- Closes one side of a service box behind a robot's round pedestal. The same piece must serve left and right.
- Datum: pedestal axis, on the foot plate's top face; x is negative to the rear.
- Pedestal: steel tube, Ø203. The box is as wide, so the outer faces stand at y = ±101.5.
- Foot plate: steel, at z = 0; the side is fixed to it and to the tube for good.
- Lid: underside at z = 213.5, held by M4 screws at x = −234, −159 and −94, y = ±90.
- Rear panel: inner face at x = −264, held by M4 screws at y = ±90, z = 31.75 and 181.75.
- Lid and panel come off for service, with no access to the back of their threads.
- Dry, dusty hall.
- 40 a year.

Two removable covers and two permanent joints meet in this one piece, so I fold it from 2 mm DC01, which welds well. It is laser-cut and gets three inward flanges.

Each flange is 18.5 mm deep, with its holes 11.5 mm from the outer face, which puts them at y = 90. The Ø5.4 holes take M4 clinch nuts for lid and panel. Such a nut needs 6.9 mm from its centre to the sheet's edge, or the edge may bulge: a flange 18 mm deep would leave 6.5, and this one leaves 7. The bottom flange has the same holes as the top one, and there they serve for plug welds to the foot. The piece is therefore symmetrical, and fits the other side when turned over.

The long flanges stop 190 mm from the rear. Their inner edges, at y = 83, would run into the tube at 206. The web goes on to 243.8, where its inner edge meets the tube for the weld. Slots 2 mm wide part the folded lengths from the flat web, so that the bends don't tear. Left open, these two slots, 5.5 mm high, and the two rear corners, about 6 x 6 mm, would let the hall's dust into the box. So they are filled with weld, the corners over a copper backing bar, and dressed flush before painting.

The part in OpenSCAD (millimetres):

```openscad
// Box side, lying on its outer face: x runs forward from the rear panel's inner face (the brief's x = -264), y = 0 is at mid-height (the brief's z = 106.75), and z points into the box.

$fn = 96;
eps = 0.01;

CLINCH_HOLE = 5.4;  // M4

FOOT_T = 11.5;  // ground flat from plate of 12 once the base is welded
BOX_TOP = 228;
LID_T = 3;
SHEET = 2;
BEND_R = 2;
BEND = SHEET + BEND_R;
SIDE_L = 243.8;
SIDE_H = BOX_TOP - LID_T - FOOT_T;
SIDE_LEG = 18.5;  // the leg leaves a clinch nut 7 to the sheet's edge
SIDE_FLANGE_END = 190;
RELIEF = 2;
SIDE_NUT_Z = 11.5;
LID_SCREW_X = [30, 105, 170];  // along the box's side
PANEL_SCREW_Y = [-75, 75];

// An outline that is symmetric about x, from its corners on the +y side.
function both_sides(half) =
    concat(half, [for (i = [len(half) - 1 : -1 : 0]) [half[i][0], -half[i][1]]]);

// A bend and its leg: it leaves the flat at x = 0 toward +x, rises to z = leg, and is so wide along y about 0.
module flange(width, leg) {
    rotate([90, 0, 0])
        linear_extrude(width, center = true) {
            intersection() {
                translate([0, BEND])
                    difference() {
                        circle(BEND);
                        circle(BEND_R);
                    }
                square(BEND);
            }
            translate([BEND_R, BEND])
                square([SHEET, leg - BEND]);
            // overlap with the flat
            translate([-eps, 0])
                square([eps, SHEET]);
        }
}

// The flat face of the box's side: it ends at the bends, and a relief slot parts each long flange from the rest.
module side_web() {
    edge = SIDE_H / 2;
    flat_edge = SIDE_H / 2 - BEND;
    polygon(both_sides([
        [SIDE_L, edge],
        [SIDE_FLANGE_END + RELIEF, edge],
        [SIDE_FLANGE_END + RELIEF, flat_edge - 1.5],
        [SIDE_FLANGE_END, flat_edge - 1.5],
        [SIDE_FLANGE_END, flat_edge],
        [BEND, flat_edge]
    ]));
}

// The relief slots and the open rear corners are filled with weld after folding, and dressed flush; the weld isn't drawn
start = BEND + RELIEF;
half = SIDE_H / 2 - BEND;

difference() {
    union() {
        linear_extrude(SHEET)
            side_web();
        for (way = [1, -1])
            translate([(start + SIDE_FLANGE_END) / 2, way * half, 0])
                rotate([0, 0, way * 90])
                    flange(SIDE_FLANGE_END - start, SIDE_LEG);
        translate([BEND, 0, 0])
            rotate([0, 0, 180])
                flange(2 * (half - RELIEF), SIDE_LEG);
    }
    // for clinch nuts above, and plug welds below
    for (x = LID_SCREW_X)
        translate([x, 0, SIDE_NUT_Z])
            rotate([90, 0, 0])
                cylinder(h = 2 * SIDE_H, d = CLINCH_HOLE, center = true);
    for (y = PANEL_SCREW_Y)
        translate([0, y, SIDE_NUT_Z])
            rotate([0, 90, 0])
                cylinder(h = 3 * SHEET, d = CLINCH_HOLE, center = true);
}
```
